- Joins a tractor's steering column to the stem of its steered wheel, without play; it must come off for service.
- Heights are from the top of the bearing's ring nut, upward, in mm.
- Stem: 33 diameter from 0 to 57. Key 10 wide and 28 long, centred at 39, on the front; its top is 19.5 from the axis.
- Ring nut: 52 diameter, from −9 to 0. The foot rests on it.
- A felt ring, 63 to 72 diameter, seals against the foot at −7.
- Column: tube 60 × 3, welded on, starting at 51.
- A stop finger is welded to the front, from 0 to 12.
- Bolt heads and stop blocks stand 38.5 or more from the axis, up to height 12.
- Steering torque 30 Nm, reversing all day.
- 30 a year.

Reversing torque would soon loosen a key alone, so the key carries the 30 Nm and a clamp removes the play. The part is round and gets welded: S355, turned from bar, with the keyway broached and the clamp milled.

The outside is 72 mm, which covers the felt ring and stays 2.5 mm inside the bolt heads. Below, a 56 mm recess drops over the ring nut. Above, a 53.6 mm spigot, 10 mm long, centres the column, whose bore is 54 mm.

Only the rear half clamps. Two 2 mm cross slits, 36 mm apart, and a 5 mm upright slit free two jaws, while the front stays whole for the key and the stop finger. An M10 × 35 screw, 25 mm behind the axis, draws them together. Its head sits in a 17 mm counterbore, and 18.5 mm of thread holds in the far jaw.

The part in CadQuery (millimetres):

```python
"""Column foot. A cap over the ring nut, with a spigot for the column; a pinch screw draws it tight on the stem.

Here z runs up from the floor, and the top of the ring nut lies at z = 321; x points to the front.
"""

import cadquery as cq

STEM_TIP = 33
STEM_KEY = (10, 28, 8)
STEM_KEY_DEPTH = 5
FOOT_D, FOOT_Z, FOOT_SEAT, FOOT_TOP, RING_NUT_D = 72, 314, 321, 372, 52
CLAMP_Z, CLAMP_HEIGHT, CLAMP_SLIT, CROSS_SLIT = 346, 36, 5, 2  # between two cross slits, the foot's rear half is a clamp
PINCH_X, PINCH_SEAT = -25, 14  # its screw
COLUMN_D = 60
COLUMN_WALL = 3
CLEARANCE = {3: 3.4, 4: 4.5, 5: 5.5, 6: 6.6, 8: 9, 10: 11, 12: 13}
CAP_HEADS = {4: (7, 3), 5: (8.5, 4), 6: (10, 5), 8: (13, 6), 10: (16, 8), 12: (18, 10)}  # ISO 4762: head, key


def half_section(*points):
    """Half section of a round piece in the XZ plane, from corners (r, z) or (r, z, chamfer)."""
    corners = []
    for before, here, after in zip(points[-1:] + points[:-1], points, points[1:] + points[:1]):
        at = cq.Vector(*here[:2])
        corners += [at + (cq.Vector(*to[:2]) - at).normalized() * here[2] for to in (before, after)] if len(here) > 2 else [at]
    return cq.Workplane("XZ").polyline([(c.x, c.y) for c in corners]).close()


KEY_FLOOR = STEM_TIP / 2 - STEM_KEY_DEPTH

bore, recess, spigot = STEM_TIP / 2, RING_NUT_D / 2 + 2, COLUMN_D / 2 - COLUMN_WALL - 0.2
foot = half_section((recess, FOOT_Z), (FOOT_D / 2, FOOT_Z, 1), (FOOT_D / 2, FOOT_TOP, 1), (spigot, FOOT_TOP), (spigot, FOOT_TOP + 10, 1),
                    (bore, FOOT_TOP + 10), (bore, FOOT_SEAT, 0.7), (recess, FOOT_SEAT)).revolve(360, (0, 0), (0, 1))

keyway = cq.Workplane(origin=(0, 0, FOOT_SEAT)).box(
    KEY_FLOOR + STEM_KEY[2] + 0.3, STEM_KEY[0], FOOT_TOP, centered=(False, True, False))
foot = foot.cut(keyway)

for k in (1, -1):
    cross_slit = cq.Workplane(origin=(-FOOT_D / 2, 0, CLAMP_Z + k * CLAMP_HEIGHT / 2)).box(FOOT_D, 2 * FOOT_D, CROSS_SLIT)
    foot = foot.cut(cross_slit)
clamp_slit = (
    cq.Workplane("YZ", origin=(0, 0, CLAMP_Z))
    .slot2D(CLAMP_HEIGHT + CLAMP_SLIT, CLAMP_SLIT, 90)
    .extrude(-FOOT_D)
)
foot = foot.cut(clamp_slit)

pinch = cq.Workplane("XZ", origin=(PINCH_X, 0, CLAMP_Z))
foot = (
    foot
    .cut(pinch.circle(5).extrude(FOOT_D / 2, both=True))  # M10
    .cut(pinch.circle(CLEARANCE[10] / 2).extrude(FOOT_D))
    .cut(pinch.workplane(offset=PINCH_SEAT).circle(CAP_HEADS[10][0] / 2 + 0.5).extrude(FOOT_D))
)

result = foot
```
